- Joins a servo motor to the top of a 60 mm square actuator barrel (corner radius 4 mm) and encloses the shaft coupling.
- Datum: the barrel's top face, on the screw's axis.
- Barrel: four M5 threads on a 49.5 mm square.
- Bearing block: its flange, 55.9 mm across and 5 mm thick, lies on the barrel and must be clamped down.
- The ball screw's 10 mm end reaches 28 mm above the datum.
- Coupling: 30 mm across, 32 mm over its clamp screws; two 12 mm hubs with a 12 mm spider between.
- Motor: 60 mm square flange, 50 mm pilot 3 mm high, screws on the same 49.5 mm square, shaft reaching 30 mm down.
- The motor goes on last and comes off first.
- The bearing block pushes up with 1,442 N, at most 4,300 N; motor torque reaches 3.8 N·m.
- Indoors; 1,200 a year.

The coupling fixes the height. Screw end at 28 mm, 12 mm of spider and 30 mm of shaft put the motor's face at 70 mm.

The outline and a 40 mm bore are constant along the length, so at 1,200 a year I saw the housing from an extruded aluminium profile and mill the rest. The bore clears the coupling's clamp screws by 4 mm all round.

Both screw patterns lie on the same square. Each corner is therefore notched, 13 × 13 mm, from 10 to 53 mm up. The lower screws stand in the notches on a 10 mm web and take 1,075 N each at peak. The motor's M5 threads run through the 17 mm above and let a 3 mm key down to the lower heads. Bore and notch leave 4 mm of wall between them.

The lower recess is 4.9 mm deep for a 5 mm flange, so the screws clamp the bearing block before the housing meets the barrel.

The model, in CadQuery:

```python
"""Coupling housing."""

import cadquery as cq

CLEAR = {3: 3.4, 4: 4.5, 5: 5.5, 6: 6.6, 8: 9}
LEG_W, LEG_R = 60, 4
BOLT_PITCH = 49.5  # square of the 70 mm bolt circle of a 60 mm servo flange
NIP = 0.1  # the bearing block's flange stands so far out of its seat, so that the screws clamp it
SEAT_D = 56  # the seat of the bearing block's flange
HOUSING_H, HOUSING_BORE, PILOT_D, PILOT_H = 70, 40, 50, 3
NOTCH_W, NOTCH_FROM, NOTCH_TO, NOTCH_R = 13, 10, 53, 3.2  # round corners
BLOCK_FLANGE = 5


def grid(x, y):
    return [(i * x / 2, j * y / 2) for i in (-1, 1) for j in (-1, 1)]


BOLTS = grid(BOLT_PITCH, BOLT_PITCH)

notches = (
    cq.Workplane("XY", origin=(0, 0, NOTCH_FROM))
    .pushPoints(grid(LEG_W, LEG_W))
    .box(2 * NOTCH_W, 2 * NOTCH_W, NOTCH_TO - NOTCH_FROM, centered=(True, True, False))
    .edges("|X")
    .fillet(NOTCH_R)
)

housing = (
    cq.Workplane("XY")
    .rect(LEG_W, LEG_W)
    .extrude(HOUSING_H)
    .edges("|Z")
    .fillet(LEG_R)
    .faces(">Z")
    .workplane(origin=(0, 0, 0))
    .hole(HOUSING_BORE)
    .cut(notches)
)

housing = (
    housing.faces("<Z")
    .workplane(origin=(0, 0, 0))
    .circle(SEAT_D / 2)
    .cutBlind(-(BLOCK_FLANGE - NIP))
    .faces("<Z")
    .edges(cq.selectors.RadiusNthSelector(-1))
    .chamfer(0.4)
    .faces("<Z")
    .workplane(origin=(0, 0, 0))
    .pushPoints(BOLTS)
    .hole(CLEAR[5], NOTCH_FROM + 1)
)

result = (
    housing.faces(">Z")
    .workplane(origin=(0, 0, 0))
    .circle(PILOT_D / 2)
    .cutBlind(-(PILOT_H + 1))
    .faces(">Z")
    .edges(cq.selectors.RadiusNthSelector(-1))
    .chamfer(0.4)
    # the motor's threads also let the key through to the screws below
    .faces(">Z")
    .workplane(origin=(0, 0, 0))
    .pushPoints(BOLTS)
    .hole(5, HOUSING_H - NOTCH_TO + 1)
)
```
